Inside a small servo, one part must carry the motor, the angle sensor, two gear pins and the output's lower bearing. From its top face and the case's middle these are: a 17 mm motor below at x = -10 (boss 5 × 1 mm, M1.6 screws at y = ±5.6, pinion 3.5 mm across up to height 1.5); 2 mm pins at x = -1 and, straight over that pinion, x = -10; a 15.6 mm wheel round the first pin at heights 0.3 to 1.3; a 6 × 10 × 3 mm bearing at x = 10 from height 1.7, loaded sideways by 145 N; and below it a potentiometer (10.4 mm body, 4.5 mm bush, ears with their upper side at height -5.8, screws at radius 7.2 mm, 120° and 300°, 3 mm shaft upward). It lies in a pocket 37.5 × 17.5 × 2.65 mm under a cover with four posts of 2 mm radius at ±17.6, ±7.6; a 2 mm case screw runs up past the part into the middle of each. The gear over the motor is 15 mm across from height 1.7 and hollow, 7 mm inside up to 5.4. Build rate: 50,000 a year.

So many seats in one small plate would be slow to machine, so the deck is moulded in PA6-GF30 with its seats to size.

The second pin has no floor to stand on, because the motor pinion is there. A tower 6.2 mm across bridges the pinion and holds the pin from 2.7 to 5.2. Its window for the wheel rises out of the motor's seat, so the tool needs no slide and the seat stays whole.

The bearing sits on a 5.99 mm post with a 3.15 mm bore for the sensor's shaft. Even without collar and ribs, its foot sees 145 N × 3.2 mm / 19.2 mm³ = 24 MPa.

Rims at both ends grip the cover's posts with 0.04 mm interference and keep deck and cover in line. The plate is 2.5 mm thick in a 2.65 mm pocket. Eight pips, 0.23 mm high, fill the gap and crush by 0.08 mm, so the deck can't rattle.

The model, in build123d:

```python
"""Gear deck. Carries motor, potentiometer, gear pins and the lower bearing."""

from math import cos, radians, sin
from typing import NamedTuple
from build123d import *

CASE_L = 40
CASE_W = 20
WALL = 1.25
ROOM_L, ROOM_W = CASE_L - 2 * WALL, CASE_W - 2 * WALL
SLIP = 0.1  # a side, between the deck and the walls round it
DRAFT, FINE_DRAFT = 1.2, 0.6  # outside and inside the mouldings
EDGE_R = 0.2
LEAD_IN = 0.3
ROOT_R = 0.35  # inside corners of the mouldings
OUTPUT_X = 10


def polar(r, angle):
    return r * cos(radians(angle)), r * sin(radians(angle))


class Teeth(NamedTuple):
    module: float
    count: int
    shift: float
    backlash: float = 0.015  # comes off each tooth

    @property
    def pitch_d(self):
        return self.module * self.count

    @property
    def tip_d(self):
        return self.module * (self.count + 2 + 2 * self.shift)

    @property
    def root_d(self):
        return self.tip_d - 4.5 * self.module


MOTOR_PINION, WHEEL_1 = Teeth(0.3, 9, 0.45), Teeth(0.3, 51, -0.45, 0.045)
PINION_2, WHEEL_3 = Teeth(0.4, 10, 0.4), Teeth(0.4, 35, -0.4, 0.025)
PINION_3, OUTPUT_WHEEL = Teeth(0.4, 14, 0.4), Teeth(0.4, 41, -0.4, 0.025)
CENTRE_X = OUTPUT_X - (PINION_3.pitch_d + OUTPUT_WHEEL.pitch_d) / 2
OUTER_X = CENTRE_X - (PINION_2.pitch_d + WHEEL_3.pitch_d) / 2
MOTOR_X = CENTRE_X - (MOTOR_PINION.pitch_d + WHEEL_1.pitch_d) / 2
FACE_1 = 1
GEAR_GAP, CASE_GAP = 0.4, 0.3  # from a wheel to the next one over it, and to deck and cover
PRESS = 0.02
BEARING_SLIP = 0.01  # play of the inner rings
BREAK = 0.1  # broken edges and small steps
PIN_D = 2
WHEEL_1_Z = CASE_GAP
WHEEL_2_Z = WHEEL_1_Z + FACE_1 + GEAR_GAP
LOWER_BEARING_Z = WHEEL_2_Z
BEARING = (6, 10, 3)  # MR106ZZ: bore, outside, width. Rated 218 N static; stall with 88 N on the spline puts 145 N on the lower and 180 N on the upper
SCREW_X, SCREW_Y = 17.6, 7.6
SCREW_PLACES = [(sx * SCREW_X, sy * SCREW_Y) for sx, sy in ((-1, -1), (1, 1), (1, -1), (-1, 1))]
CORNER_POST_R = 2
CORNER_NOTCH_R = 1.25
CORNER_R = 0.4
DECK_POCKET = 2.65
DECK_T, RIM_H, RIM_T, RIM_R = 2.5, 2.4, 0.9, 0.7
REGISTER_NIP = 0.04  # interference of the rims on each corner post of the cover
CRUSH_D, CRUSH_TIP_D, CRUSH_R, CRUSH_NIP = 0.7, 0.2, 1.85, 0.08  # pips under the deck's corners, which the case screws flatten by the nip
TOWER_D, TOWER_H, TOWER_ROOM_D, TOWER_ROOM_H = 6.2, 4, 3.8, 1.8  # bridges the motor pinion
TOWER_BOSS_D, TOWER_TOP = 4.6, 5.2
TOWER_WINDOW_X = CENTRE_X - WHEEL_1.tip_d / 2 - CASE_GAP
CENTRE_PIN_Z, OUTER_PIN_Z = -DECK_T, 2.7  # the centre pin goes right through the deck
DECK_SEATS = ((CENTRE_X, 0, CENTRE_PIN_Z), (OUTER_X, TOWER_TOP, OUTER_PIN_Z))  # of the pins: x, mouth, floor
POST_D, POST_TOP, POST_BORE = BEARING[0] - BEARING_SLIP, LOWER_BEARING_Z + BEARING[2] - BREAK, 3.15  # carries the lower bearing
POST_COLLAR_D, POST_COLLAR_X = 6.9, -1.5  # the inner ring's shoulder, left off beside the first wheel
POST_RIB_X, POST_RIB_L, POST_RIB_H, POST_RIB_T = 2.55, 4.8, 1.5, 1.2
MOTOR_SCREW_HOLE, MOTOR_SCREW_SINK_D, MOTOR_SCREW_SINK = 1.8, 3.6, 1.4
POT_BOSS_D, POT_PILOT, POT_PILOT_L = 3.6, 1.45, 4.9
MOTOR_BOSS_D = 5
MOTOR_BOSS_H = 1
MOTOR_SCREW_Y = 5.6
POT_L = 4
POT_EAR_T = 0.8
POT_GAP = 0.1
POT_BUSH_D = 4.5
POT_BUSH_H = 1
POT_SCREW_R = 7.2
POT_SCREW_ANGLE = 120
POT_SCREWS = [polar(POT_SCREW_R, a) for a in (POT_SCREW_ANGLE, POT_SCREW_ANGLE + 180)]
POT_BOSS_H = POT_GAP + POT_L - POT_EAR_T
UP = (Align.CENTER, Align.CENTER, Align.MIN)
DOWN = (Align.CENTER, Align.CENTER, Align.MAX)


def level(z):
    return Plane.XY.offset(z)


def drafted(sketch, z0, z1, angle, end_r=0):
    """A prism of the sketch that stands on z0 and narrows toward z1, up or down; end_r rounds its edges at z1."""
    with BuildPart() as prism:
        extrude(sketch.moved(Location((0, 0, z0))), abs(z1 - z0), dir=(0, 0, z1 - z0))
        sides = [face for face in prism.faces() if abs(face.normal_at().Z) < 0.5]
        draft(sides, level(z0), angle if z1 > z0 else -angle)
        if end_r:
            fillet(prism.edges().group_by(Axis.Z)[-1 if z1 > z0 else 0], end_r)
    return prism.part


def notched_room(inset, notch_r, corner_r):
    """The inside of the case, less a rounded notch at each case screw."""
    with BuildSketch() as outline:
        Rectangle(ROOM_L - 2 * inset, ROOM_W - 2 * inset)
        with Locations(*[(x + (5 if x > 0 else -5), y + (5 if y > 0 else -5)) for x, y in SCREW_PLACES]):
            RectangleRounded(10 + 2 * notch_r, 10 + 2 * notch_r, notch_r, mode=Mode.SUBTRACT)
        on_walls = [v for v in outline.vertices() if abs(v.X) > ROOM_L / 2 - inset - 0.01 or abs(v.Y) > ROOM_W / 2 - inset - 0.01]
        fillet(on_walls, corner_r)
    return outline.sketch


def disc(x, d):
    with BuildSketch() as outline:
        with Locations((x, 0)):
            Circle(d / 2)
    return outline.sketch


def beside(outline, x, side):
    """The part of an outline that lies left (-1) or right (1) of x."""
    with BuildSketch() as part:
        add(outline)
        split(bisect_by=Plane.YZ.offset(x), keep=Keep.TOP if side > 0 else Keep.BOTTOM)
    return part.sketch


def tower_window():
    """Where the first wheel reaches under the tower; it rises out of the motor's seat, so the seat stays whole and the mould needs no slide."""
    return drafted(beside(disc(MOTOR_X, MOTOR_BOSS_D - BREAK), TOWER_WINDOW_X, 1), -DECK_T, TOWER_ROOM_H, FINE_DRAFT)


with BuildPart() as deck:
    add(drafted(notched_room(SLIP, CORNER_NOTCH_R, CORNER_R), 0, -DECK_T, FINE_DRAFT))
    chamfer(deck.edges().group_by(Axis.Z)[0], EDGE_R)

    # Crush pips, which hold the deck up against the cover's corner posts
    with Locations((0, 0, -DECK_T)):
        with GridLocations(2 * (SCREW_X - CRUSH_R), 2 * SCREW_Y, 2, 2):
            Cone(CRUSH_TIP_D / 2, CRUSH_D / 2, DECK_POCKET + CRUSH_NIP - DECK_T, align=DOWN)
        with GridLocations(2 * SCREW_X, 2 * (SCREW_Y - CRUSH_R), 2, 2):
            Cone(CRUSH_TIP_D / 2, CRUSH_D / 2, DECK_POCKET + CRUSH_NIP - DECK_T, align=DOWN)

    # Register: a rim round each end, into which the cover's corner posts go as four taper dowels; the sides stay open for the first wheel
    with BuildPart(mode=Mode.PRIVATE) as rims:
        add(drafted(notched_room(SLIP, CORNER_POST_R - REGISTER_NIP, RIM_R), 0, RIM_H, FINE_DRAFT))
        chamfer(rims.edges().group_by(Axis.Z)[-1], LEAD_IN)
        with BuildSketch(mode=Mode.PRIVATE) as inside:
            Rectangle(ROOM_L - 2 * (SLIP + RIM_T), ROOM_W - 2 * (SLIP + RIM_T))
            with Locations(*SCREW_PLACES):
                Circle(CORNER_POST_R + RIM_T, mode=Mode.SUBTRACT)
            fillet(inside.vertices(), ROOT_R)
            Rectangle(-2 * TOWER_WINDOW_X, CASE_W)
        add(drafted(inside.sketch, RIM_H, 0, FINE_DRAFT), mode=Mode.SUBTRACT)
    add(rims.part)

    # Tower for the outer pin, over the motor pinion; the motor's boss is a push fit in the seat under it
    add(drafted(beside(disc(OUTER_X, TOWER_D), TOWER_WINDOW_X, -1), 0, TOWER_H, FINE_DRAFT))
    add(drafted(disc(OUTER_X, TOWER_BOSS_D), TOWER_ROOM_H, TOWER_TOP, DRAFT))
    with Locations((MOTOR_X, 0, -DECK_T)):
        Cylinder(MOTOR_BOSS_D / 2, MOTOR_BOSS_H + CASE_GAP, align=UP, mode=Mode.SUBTRACT)
        Cone(MOTOR_BOSS_D / 2 + LEAD_IN, MOTOR_BOSS_D / 2, LEAD_IN, align=UP, mode=Mode.SUBTRACT)
        Cone(TOWER_ROOM_D / 2 + 0.05, TOWER_ROOM_D / 2, DECK_T + TOWER_ROOM_H, align=UP, mode=Mode.SUBTRACT)
    add(tower_window(), mode=Mode.SUBTRACT)

    # Post for the lower bearing, with its collar and three ribs
    with Locations((OUTPUT_X, 0)):
        Cylinder(POST_D / 2, POST_TOP, align=UP)
    foot, top = deck.edges(Select.LAST).filter_by(GeomType.CIRCLE).sort_by(Axis.Z)
    chamfer(top, LEAD_IN)
    fillet(deck.edges().filter_by(GeomType.CIRCLE).sort_by_distance(foot.position_at(0.5))[0], EDGE_R)
    add(drafted(beside(disc(OUTPUT_X, POST_COLLAR_D), OUTPUT_X + POST_COLLAR_X, 1), 0, LOWER_BEARING_Z, FINE_DRAFT))
    for way in ((1, 0, 0), (0, 1, 0), (0, -1, 0)):
        with BuildSketch(Plane((OUTPUT_X, 0, 0), x_dir=way, z_dir=Vector(way).cross(Vector(0, 0, 1)))):
            Polygon((POST_RIB_X, 0), (POST_RIB_X + POST_RIB_L, 0), (POST_RIB_X, POST_RIB_H), align=None)
        extrude(amount=POST_RIB_T / 2, both=True)

    # Seat and screw bosses of the potentiometer, whose bush is a push fit, in line with the post
    with Locations((OUTPUT_X, 0, -DECK_T)):
        Cone(POST_BORE / 2 + 0.09, POST_BORE / 2, DECK_T + POST_TOP, align=UP, mode=Mode.SUBTRACT)
        Cylinder(POT_BUSH_D / 2, POT_BUSH_H + POT_GAP, align=UP, mode=Mode.SUBTRACT)
        Cone(POT_BUSH_D / 2 + LEAD_IN, POT_BUSH_D / 2, LEAD_IN, align=UP, mode=Mode.SUBTRACT)
    with Locations(*[(OUTPUT_X + x, y, -DECK_T - POT_BOSS_H) for x, y in POT_SCREWS]):
        Cone(POT_BOSS_D / 2 - 0.05, POT_BOSS_D / 2, POT_BOSS_H, align=UP)
        Cone(POT_PILOT / 2 + 0.02, POT_PILOT / 2 - 0.03, POT_PILOT_L, align=UP, mode=Mode.SUBTRACT)
        Cone(POT_PILOT / 2 + LEAD_IN, POT_PILOT / 2, LEAD_IN, align=UP, mode=Mode.SUBTRACT)

    # Pin seats and sunk motor screws
    for x, mouth, floor in DECK_SEATS:
        with Locations((x, 0, mouth)):
            CounterSinkHole((PIN_D - PRESS) / 2, PIN_D / 2 + BREAK, mouth - floor, 90)
    with Locations((MOTOR_X, MOTOR_SCREW_Y), (MOTOR_X, -MOTOR_SCREW_Y)):
        CounterBoreHole(MOTOR_SCREW_HOLE / 2, MOTOR_SCREW_SINK_D / 2, MOTOR_SCREW_SINK, DECK_T)

result = deck.part
```
